Two folding rotor arms of a drone meet one frame tube in a split joint. This is its upper half; 8,000 a year.

The origin is the joint's centre on the split plane, x outward, z up.
- Frame tube: 28 mm, along x, ending at x -20, glued in.
- Arms: 22 mm, at ±42°. Each swings on a vertical 5 mm pin 26 mm out along its arm, away from x, by 85° on the +y side and 100° on the other.
- A sleeve locks each open arm. Its cone is 28.6 mm across at 36 mm along the arm and narrows 5° a side to 52 mm.
- Lower half: 3 mm pins at (-14, ±14.5); M3 threads at (-50, ±19) and (28, 0).
- A 6 x 3 mm rubber button steadies each folded arm.
- An aerial, its mast or a blanking plug, with an M10 x 1 stud 5 to 7 mm long, stands on top at x -10; an aerial's lead comes from the tube, as do each arm's three wires, up to 3.2 mm thick.
- Each arm lifts with up to 51 N, 428 mm out.

An open arm pries between its pin and the fork's nose, 26 mm apart, so the nose is pushed up with 51 × 402 / 26 = 789 N. The shape is too involved to mill 8,000 times a year. I die-cast it in A380 with mostly 3° of draft and machine only the holes.

Each arm lies in a half-round channel of 22.2 mm, open on the side to which it folds. The channel's back stops the arm when open. The roof over the swinging arm is 3.7 mm thick. The nose carries the sleeve's cone, with 3.2 mm of wall narrowing to 1.8 mm, and to 0.9 mm at the tip of the edge where the arm swings out.

Pin holes are reamed to 5.02 mm in the same jig as the 3.03 mm dowel holes, so they line up with the lower half. Screw heads sit on 6 mm ears. A pad 17 mm high gives the aerial 5.7 mm of thread and opens into the cable room below. Pockets of 6.2 mm take the rubber buttons.

CAD program (FreeCAD, mm):

```python
"""Upper fork."""

import math
import FreeCAD as App
import Part
from FreeCAD import Vector

UP = Vector(0, 0, 1)
DOWN = Vector(0, 0, -1)
ORIGIN = Vector(0, 0, 0)
CAST_DRAFT = 3
GLUE_GAP = 0.1
RUN_GAP = 0.2
CLEAR = {2: 2.4, 3: 3.4, 4: 4.5, 5: 5.5}
FORK_ANGLE = 42
FOLD = {-1: 100, 1: 85}  # degrees by which the arm on the -y side (-1) and the one on the +y side (1) fold
ROOT_D = 28
ROOT_END = -20
FORK_H, FORK_BARREL_D, FORK_MOUTH = 15, 33, -62
FORK_EAR_H, FORK_SCREWS, CROTCH_X = 6, [(-50, 19), (-50, -19), (28, 0)], 18.5
PIVOT_S = 26
PIVOT_D = 5
FORK_DOWELS, BUMPER_D, BUMPER_H, BUMPER_R, BUMPER_SQUEEZE = [(-14, 14.5), (-14, -14.5)], 6, 3, 10, 0.7
LOCK_D, LOCK_CONE, LOCK_FROM, LOCK_TO, LOCK_SPARE = 28.6, 5, 36, 52, 2
AERIAL_THREAD = 10
AERIAL_PAD_H = 17
ANTENNA_X = -10
ARM_D = 22


def sin(angle):
    return math.sin(math.radians(angle))


def cos(angle):
    return math.cos(math.radians(angle))


def tan(angle):
    return math.tan(math.radians(angle))


def rod(d, start, end, draft):
    """A round bar of diameter d at start, which narrows toward end by the draft."""
    run = end - start
    return Part.makeCone(d / 2, d / 2 - run.Length * tan(draft), run.Length, start, run)


def bar(d, x0, x1):
    """A cylinder along x, with its seam underneath."""
    return Part.makeCylinder(d / 2, x1 - x0, Vector(0, 0, x0)).rotated(ORIGIN, Vector(0, 1, 0), 90)


def outline(points, radius=0, inset=0, z=0):
    """An anticlockwise polygon with rounded corners, whose sides are moved inward by the inset."""
    corners = [Vector(x, y, z) for x, y in points]
    count = len(corners)
    sharp, arcs = [], []
    for k, corner in enumerate(corners):
        u = (corner - corners[k - 1]).normalize()
        w = (corners[(k + 1) % count] - corner).normalize()
        nu, nw = UP.cross(u), UP.cross(w)
        corner = corner + (nu + nw) * (inset / (1 + nu.dot(nw)))
        sharp.append(corner)
        if radius:
            turn = 1 if u.cross(w).z > 0 else -1
            r = radius - turn * inset
            length = r * math.tan(u.getAngle(w) / 2)
            start, end = corner - u * length, corner + w * length
            centre = start + nu * (turn * r)
            arcs.append((start, centre + (corner - centre).normalize() * r, end))
    if not radius:
        return Part.makePolygon(sharp + sharp[:1])
    edges = []
    for k, (start, middle, end) in enumerate(arcs):
        edges.append(Part.Arc(start, middle, end).toShape())
        edges.append(Part.LineSegment(end, arcs[(k + 1) % count][0]).toShape())
    return Part.Wire(edges)


def slab(points, height, angle, radius=0, edge=0):
    """A drafted extrusion with a rounded top edge."""
    if not angle:
        return Part.Face(outline(points, radius)).extrude(UP * height)
    solid = Part.makeLoft([outline(points, radius), outline(points, radius, height * tan(angle), height)], True, True)
    if edge:
        top = max(solid.Faces, key=lambda face: face.CenterOfMass.z)
        solid = solid.makeFillet(edge, top.Edges)
    return solid


def block(x0, x1, y0, y1, z0, z1, draft=0, radius=0):
    """A block of the given plan at z0, which narrows toward z1 by the draft."""
    solid = slab([(x0, y0), (x1, y0), (x1, y1), (x0, y1)], abs(z1 - z0), draft, radius)
    return (solid if z1 > z0 else solid.mirror(ORIGIN, UP)).translated(Vector(0, 0, z0))


def barrel(d, x0, x1, draft):
    """The upper half of a cylinder that lies along x in the parting plane, with drafted ends."""
    lean = d * tan(draft)
    side = [(x0, 0), (x1, 0), (x1 - lean, d), (x0 + lean, d), (x0, 0)]
    wedge = Part.Face(Part.makePolygon([Vector(x, -d, z) for x, z in side])).extrude(Vector(0, 2 * d, 0))
    return bar(d, x0 - 1, x1 + 1).common(wedge)


def turned(points):
    """A solid of revolution about z through (radius, z) points."""
    section = Part.makePolygon([Vector(r, 0, z) for r, z in points + points[:1]])
    return Part.Face(section).revolve(ORIGIN, UP, 360)


def cutter(start, along, d, depth, mouth=None):
    """What a drill, reamer or tap takes away."""
    r = d / 2
    solid = turned([(0, 0), *(mouth or [(r, 0)]), (r, depth), (0, depth + r / tan(59))])
    solid.Placement = App.Placement(start, App.Rotation(UP, along))
    return solid


def fork_room():
    """The root tube's seat, the cable room, and for each arm its channel, the sector that it folds through and its bumper's pocket."""
    channel, roof = ARM_D + RUN_GAP, ARM_D / 2 + 0.3
    room = [
        barrel(ROOT_D + GLUE_GAP, FORK_MOUTH - 5, ROOT_END + 0.8, CAST_DRAFT),
        block(ROOT_END - 3, 12, -11.5, 11.5, 0, roof, CAST_DRAFT, 2),
    ]
    for side in (1, -1):
        fold = FOLD[side]
        sector = [(0, 0), (32, 0), (32, 32), (40 * cos(fold), 40 * sin(fold))]
        # the floor of the pocket for a rubber bumper, under which the folded arm is wedged
        seat = Vector(BUMPER_R, 0, ARM_D / 2 + BUMPER_H - BUMPER_SQUEEZE)
        bumper = rod(BUMPER_D + RUN_GAP, seat, seat + DOWN * (BUMPER_H + 1), -CAST_DRAFT)
        pieces = [
            bar(channel, 4 - PIVOT_S, 32),
            bar(channel + 0.05, 0, 40).rotated(ORIGIN, UP, side * fold),
            slab([(x, side * y) for x, y in sector][::side], roof, 0),
            bumper.rotated(ORIGIN, UP, side * fold),
        ]
        room += [piece.translated(Vector(PIVOT_S, 0, 0)).rotated(ORIGIN, UP, side * FORK_ANGLE) for piece in pieces]
    return room


def lock_radius(s):
    """Of the self-locking cone that the fork's nose and the lock sleeve share."""
    return LOCK_D / 2 - (s - LOCK_FROM) * tan(LOCK_CONE)


def fork_nose():
    root = LOCK_FROM - 3
    cone = turned([(0, 0), (lock_radius(root), 0), *[(lock_radius(s), s) for s in (root, LOCK_TO + 1)], (0, LOCK_TO + 1)])
    return cone.rotated(ORIGIN, Vector(0, 1, 0), 90).common(barrel(2 * LOCK_D, PIVOT_S, LOCK_TO, 1))


def fork_casting():
    """The upper half."""
    arm = App.Rotation(UP, FORK_ANGLE)
    ends = [arm.multVec(Vector(LOCK_FROM - LOCK_SPARE, y, 0)) for y in (-15.5, 15.5)]
    cheek = [(p.x, p.y) for p in ends] + [(-4, 17.5), (ROOT_END - 5, 17.5)]
    crotch = [(CROTCH_X, 0), *[(CROTCH_X + 40 * cos(FORK_ANGLE), side * 40 * sin(FORK_ANGLE)) for side in (-1, 1)]]

    body = slab(cheek + [(x, -y) for x, y in cheek[::-1]], FORK_H, CAST_DRAFT, 3.5, 2)
    pieces = [barrel(FORK_BARREL_D, FORK_MOUTH, ROOT_END, CAST_DRAFT)]
    for side in (1, -1):
        open_side = block(0, LOCK_TO + 1, *sorted((side * 4, side * LOCK_D)), LOCK_D, 0, 1)
        pieces.append(fork_nose().cut(open_side).rotated(ORIGIN, UP, side * FORK_ANGLE))
    body = body.multiFuse(pieces).removeSplitter()

    gap = slab(crotch, FORK_H + 1 - FORK_EAR_H, CAST_DRAFT, 4, 1)
    body = body.cut(gap.rotated(ORIGIN, Vector(1, 0, 0), 180).translated(Vector(0, 0, FORK_H + 1)))

    pads = [rod(19, Vector(ANTENNA_X, 0, FORK_H - 1), Vector(ANTENNA_X, 0, AERIAL_PAD_H), 10)]
    for x, y in FORK_SCREWS[:2]:
        ear = rod(10, Vector(x, y, 0), Vector(x, y, FORK_EAR_H), CAST_DRAFT)
        # the ear's seam lies inside the barrel
        pads.append(ear.rotated(Vector(x, y, 0), UP, -90 if y > 0 else 90))
    body = body.multiFuse(pads).removeSplitter()

    for piece in fork_room():
        body = body.cut(piece)
    for x, y in FORK_SCREWS[:2]:
        body = body.cut(rod(6.2, Vector(x, y, FORK_EAR_H), Vector(x, y, FORK_H + 2), -CAST_DRAFT))
    return body.removeSplitter()


def fork_holes(aerial_x, dowel):
    """Pivots and dowel holes are reamed in one jig, so that the halves' pivots line up."""
    ream, countersink = PIVOT_D + 0.02, PIVOT_D + 0.7
    mouth = [(countersink / 2, 0), (ream / 2, (countersink - ream) / 2)]
    pivots = [cutter(Vector(PIVOT_S * cos(FORK_ANGLE), side * PIVOT_S * sin(FORK_ANGLE), FORK_H), DOWN, ream, 6, mouth)
              for side in (1, -1)]
    dowels = [cutter(Vector(x, y, 0), UP, dowel, 4.5) for x, y in FORK_DOWELS]
    # a thread of that depth, in a hole three pitches deeper
    pitch, depth = 1, 8
    drill = AERIAL_THREAD - pitch
    thread = [(AERIAL_THREAD / 2, 0), (AERIAL_THREAD / 2, depth), (drill / 2, depth)]
    return pivots + dowels + [cutter(Vector(aerial_x, 0, AERIAL_PAD_H), DOWN, drill, depth + 3 * pitch, thread)]


blank = fork_casting()
holes = fork_holes(ANTENNA_X, 3.03) + [cutter(Vector(x, y, 0), UP, CLEAR[3], FORK_EAR_H + 1) for x, y in FORK_SCREWS]

part = blank
for hole in holes:
    part = part.cut(hole)

result = part.removeSplitter()
Part.show(result)
```
